Crews change a drone's two battery packs through the rear of its bay, by hand and without loose pieces to drop. Take the middle of the bay floor's top as datum. The 3 mm floor has slots of 16.6 x 2.6 mm at 50 mm to each side, from 112.1 to 114.7 mm aft. Posts 10 mm wide stand at ±81 mm, their rear faces 113 mm aft, with M4 threads 135 mm up, and a plate closes the bay at 182 mm. Each pack's handle, 60 x 16 mm, sticks out at ±37 mm, 121 mm up. Its two 10 mm leads come out at ±62 mm, 53 and 71 mm up. Cooling air must pass. The packs push rearward with 96 N for each g. One serves each drone, 100 a year.

All of this can be done in one flat sheet, so the gate is 1.5 mm 6061, cut by laser, tapped and anodised.

Two 16 mm tabs stand 3 mm deep in the floor's slots and hold the bottom. The sheet is 174 mm high, which leaves 8 mm above it: enough to lift the tabs out and draw the gate away. Two thumb screws hold the top. They are wound through M4 threads in the gate and then hang captive on their thin necks.

Windows of 64 x 26 mm let the handles through with 2 mm at each side and 5 mm above and below. Notches 38 mm high and 37 mm deep, open to the side edges, pass the leads, so that the gate can come off without unplugging them. The lift of the tabs sets their height: notches 32 mm high would leave 2 mm under the lower leads, but the tabs need a lift of 3 mm, so the sheet's edge would press 1 mm into the leads. At 38 mm they leave 5 mm above and below, as at the handles. Slanted slots, 6 mm wide, let air in between the notches. The width of 175 mm covers both posts.

The model, in build123d:

```python
"""Bay gate. Two tabs stand in the floor; its two screws are wound through tapped holes, and stay captive on their necks.
It is drawn lying flat: x runs across the bay, y up from the floor's top, and z rearward from the posts' rear faces."""

from types import SimpleNamespace as Sizes
from build123d import *

CLEAR = {3: 3.4, 4: 4.5, 5: 5.5}  # clearance holes, ISO 273 medium
ARM_Z = 634
ROOT = Sizes(r=125, length=50, width=58, height=50, screw_x=17, screw_y=24, slit=1.5, pinch_z=9, pinch_head_d=7.5, pocket=(9, 16), pocket_d=8, pocket_depth=4.5)
PLATE = Sizes(t=3, upper_inset=3.5, lower_inset=7, corner=4, opening_d=133, notch=(84, 23), window=(21, 52), window_r=88.5, lead_hole=(0, -135), lead_hole_d=20,
              power_hole=(103.5, -41), power_slot=(25, 14), signal_hole=(87, 41), signal_d=10)
LOWER_Z = ARM_Z - ROOT.height / 2 - PLATE.t
BAY = Sizes(post=(81, 108), bar=10, floor_z=421, floor_t=3, panel_t=1.5, panel_gap=8, side_screws=(22, 160), end_screws=(32, 150), slot=6, pitch=20, lead_z=62, pad=4, mat=1, window=(48, 80), window_y=52)
BAY_Z = BAY.floor_z + BAY.floor_t
BAY_X, BAY_Y = (p + BAY.bar / 2 for p in BAY.post)
BAY_HEIGHT = LOWER_Z - BAY_Z
BATTERY = Sizes(width=72, length=220, height=150, x=37, handle=(60, 28, 16), handle_t=2, handle_z=120)
GATE = Sizes(tab_x=50, tab=16, slot=(16.6, 2.6), play=0.2, sill=6, lift=3.5, screw_z=135, window=(64, 26), insert=(6, 8), screw=(10, 4.5, 2.8))  # screw: length, and its neck's length and diameter
CUT = Mode.SUBTRACT


def both(half):
    return (-half, half)


def rod(d, axis, span, at=((0, 0),), mode=Mode.ADD):
    """Cylinders along an axis; at lists their other two coordinates, in the order x, y, z."""
    n, middle = "XYZ".index(axis), sum(span) / 2
    with Locations(*[(*p[:n], middle, *p[n:]) for p in at]):
        Cylinder(d / 2, abs(span[1] - span[0]), rotation=[(0, 90, 0), (90, 0, 0), (0, 0, 0)][n], mode=mode)


def hole(d, axis, span, at=((0, 0),)):
    rod(d, axis, span, at, CUT)


def slab(x, y, z, corner, mode=Mode.ADD):
    """A box with round upright corners."""
    with BuildSketch(Plane.XY.offset(z[0])) as outline:
        with Locations((sum(x) / 2, sum(y) / 2)):
            RectangleRounded(x[1] - x[0], y[1] - y[0], corner)
    extrude(outline.sketch, z[1] - z[0], mode=mode)


def bay_panel(half, screw_x, screw_heights, field, rim=18, notch=None, tiers=2):
    """A flat panel with tiers of slanted cooling slots, within field of its middle. notch is (x, height, length, width, corner) of a pair of notches."""
    height = BAY_HEIGHT - BAY.panel_gap
    with BuildPart() as part:
        with BuildSketch():
            RectangleRounded(2 * half, height, 3, align=(Align.CENTER, Align.MIN))
            for low, high in ((18, height / 2 - 7), (height / 2 + 7, height - rim))[:tiers]:
                for start in range(-300, 120, BAY.pitch):
                    a, b = max(low, -field - start), min(high, field - start)
                    if b - a > BAY.slot:
                        SlotCenterPoint((start + (a + b) / 2, (a + b) / 2), (start + b, b), BAY.slot, mode=CUT)
            if notch:
                with Locations(*[(x, notch[1]) for x in both(notch[0])]):
                    RectangleRounded(*notch[2:], mode=CUT)
        extrude(amount=BAY.panel_t)
        hole(CLEAR[3], "Z", (0, BAY.panel_t), [(x, z) for x in both(screw_x) for z in screw_heights])
    return part.part


GATE_SCREWS = [(x, GATE.screw_z) for x in both(BAY.post[0])]

ways = (BAY_X + BAY.panel_t, BAY.lead_z, 74, 38, 11)  # for the battery leads, with room to lift the tabs out
through, (width, height) = (0, BAY.panel_t), GATE.window
with BuildPart() as part:
    add(bay_panel(BAY_X + BAY.panel_t, BAY.post[0], [GATE.screw_z], BAY_X - 46, notch=ways, tiers=1))
    for s in (1, -1):
        slab([s * GATE.tab_x + h for h in both(GATE.tab / 2)], both(BAY.floor_t), through, 1)
        slab([s * BATTERY.x + h for h in both(width / 2)], [BAY.mat + BATTERY.handle_z + h for h in both(height / 2)], through, 3, CUT)
    hole(4, "Z", through, GATE_SCREWS)

result = part.part
```
